A slide switch hangs under the deck of a small toy and needs something to hold it there and keep fingers off its soldered pins.

Take the underside of the switch's flange as zero, with the switch's centre as origin and its length along Y. The flange is 5.8 × 20.5 mm. The body below it is 5.6 × 10.6 mm and 4.6 deep; pins reach 7.6 mm down, at Y 0 and ±3. Two 1.2 mm leads leave the pins at Y 0 and −3 towards +X.

Two deck pegs at Y ±8 pass through the flange and stand 3.8 mm below it. They are 2.2 mm thick, with four ribs to 2.5 mm across. A rim on the deck leaves 9.0 × 21.5 mm round the flange.

The child presses the part on by hand; the knob's push must not loosen it. 200,000 a year, indoors.

The pegs can do the fastening, so the cover is a moulded ABS cup with two bosses that press onto them. Each boss is 4.6 mm across with a 2.2 mm hole, which leaves 1.2 mm of wall. It grips the peg's ribs by 0.15 mm each over most of the peg's length.

A flange of 8.7 × 21.2 mm fits the deck's rim with 0.3 mm of play and clamps the switch's own flange at its two ends.

The room inside is 6.1 × 11.1 mm, 0.5 mm more than the body each way. At 9.8 mm deep it leaves 2.2 mm under the pins for solder and the bend of the leads.

The leads leave through a 6 mm wide opening in the +X wall. It runs up to the flange's face, so the wired switch drops in without threading, and the same core that forms the room also forms the opening. Walls are 1.2 mm, drafted towards the closed end.

The model, in CadQuery:

```python
"""Switch cover. Its flange is at z = 0, and it hangs down over the switch."""

import math
import cadquery as cq

DRAFT, SLIGHT_DRAFT = 1, 0.6
SHUT_OFF = 3  # where steel shuts on steel
LEAD_IN, SEAT_L = 0.4, 2.8
LEAD_D = 1.2
SWITCH_HOLES = 16
SWITCH_PEG_D = 2.2
SWITCH_PITCH = 3
COVER_WALL, COVER_H, COVER_ROOM, COVER_FLANGE = 1.2, 11, (6.1, 11.1), (8.7, 21.2, 1.8)
COVER_BOSS_D, COVER_BOSS_H = 4.6, 3.8  # the pegs grip over their whole seat in these


def slope(height, angle):
    return height * math.tan(math.radians(angle))


def rounded_rect(width, height, radius):
    return cq.Sketch().rect(width, height).vertices().fillet(radius)


def bore(diameter, depth):
    """A hole downward from z = 0: a lead-in, a slight taper if it is deep, then a straight seat."""
    r, taper_l = diameter / 2, depth - SEAT_L - LEAD_IN
    taper = [(r, SEAT_L - depth), (r + slope(taper_l, SLIGHT_DRAFT), -LEAD_IN)] if taper_l > 0 else [(r, -LEAD_IN)]
    return (
        cq.Workplane("XZ")
        .polyline([(0, 0), (0, -depth), (r, -depth), *taper, (r + LEAD_IN / 2, 0)])
        .close()
        .revolve(360, (0, 0), (0, 1))
    )


def cover_room():
    """The room for the switch, the way out for its two leads and the holes for the deck's pegs."""
    room = (
        cq.Workplane("XY")
        .placeSketch(rounded_rect(*COVER_ROOM, 0.4))
        .extrude(COVER_WALL - COVER_H, taper=DRAFT)
    )
    way_out = (
        cq.Workplane("XY")
        .moveTo(COVER_ROOM[0] / 2 + 0.5, -SWITCH_PITCH / 2)
        .rect(4, SWITCH_PITCH + 2.5 * LEAD_D)
        .extrude(COVER_WALL - COVER_H, taper=SHUT_OFF)
    )
    room = room.union(way_out)
    hole = bore(SWITCH_PEG_D, COVER_BOSS_H)
    for y in (-SWITCH_HOLES / 2, SWITCH_HOLES / 2):
        room = room.union(hole.translate((0, y, 0)))
    return room


cover = (
    cq.Workplane("XY")
    .placeSketch(rounded_rect(COVER_ROOM[0] + 2 * COVER_WALL, COVER_ROOM[1] + 2 * COVER_WALL, 1.6))
    .extrude(-COVER_H, taper=DRAFT)
    .faces("<Z")
    .edges()
    .fillet(1)
)
flange = cq.Workplane("XY").placeSketch(rounded_rect(*COVER_FLANGE[:2], 2.9)).extrude(-COVER_FLANGE[2])
bosses = (
    cq.Workplane("XY")
    .pushPoints([(0, -SWITCH_HOLES / 2), (0, SWITCH_HOLES / 2)])
    .circle(COVER_BOSS_D / 2)
    .extrude(-COVER_BOSS_H, taper=DRAFT)
)

result = cover.union(flange).union(bosses).cut(cover_room())
```
